When the user of a pipette presses the button, this part passes the push from a plastic stem to the piston, and marks the end of the dose by landing on a sprung ring. Its lower end is the datum and stands in a Ø4.2 seat in the piston, behind a funnel. It runs through two guide bores of Ø4.3. The ring's top face is 32.55 mm up and must be struck after 9.95 mm of travel; whatever strikes it then follows it through a Ø9.1 eye. The stem's foot bears down at 44.5 mm, around a hole of Ø3.9 by 7.5 mm deep that must hold the part for good. It carries up to 35 N and is needed 20,000 times a year.

A thin rod with one collar suits cold heading. Turned from Ø7 bar, about two thirds of the metal would become chips. The wire is stainless 304 at Ø4, which runs in the guides with 0.15 mm a side; 35 N on it is under 3 MPa.

The travel fixes the collar's lower face: 32.55 plus 9.95 is 42.5 mm. The collar is 2 mm high, so the stem's foot sits on its top at 44.5 mm. At Ø7 it passes the eye with about 1 mm a side and lands on the ring on some 24 mm², or 1.5 MPa at full load. It takes 6.1 mm of wire, about one and a half diameters, which one blow can upset without buckling.

The upper 7 mm is knurled and pressed into the stem, with a slight taper to start it. The lower end has a 0.4 mm chamfer, so it finds the piston's seat.

The model, in build123d:

```python
"""Rod. The end that goes into the stem is knurled."""

from build123d import *

ROD_D, ROD_LOW, ROD_TOP, ROD_COLLAR_D, ROD_COLLAR_H = 4, 42.5, 7, 7, 2


def section(*points):
    """A closed outline of (x or radius, z) in the middle plane; a third number rounds that corner."""
    face = Face(Wire.make_polygon([(x, 0, z) for x, z, *_ in points]))
    for x, z, radius in (point for point in points if len(point) == 3):
        face = face.fillet_2d(radius, face.vertices().sort_by_distance((x, 0, z))[:1])
    return face


def rod_profile():
    r, collar, over = ROD_D / 2, ROD_COLLAR_D / 2, ROD_LOW + ROD_COLLAR_H
    return [(0, 0), (r - 0.4, 0), (r, 0.4), (r, ROD_LOW), (collar, ROD_LOW), (collar, over), (r, over), (r, over + ROD_TOP - 0.6), (r - 0.3, over + ROD_TOP), (0, over + ROD_TOP)]


with BuildPart() as rod:
    revolve(section(*rod_profile()), Axis.Z)

result = rod.part
```
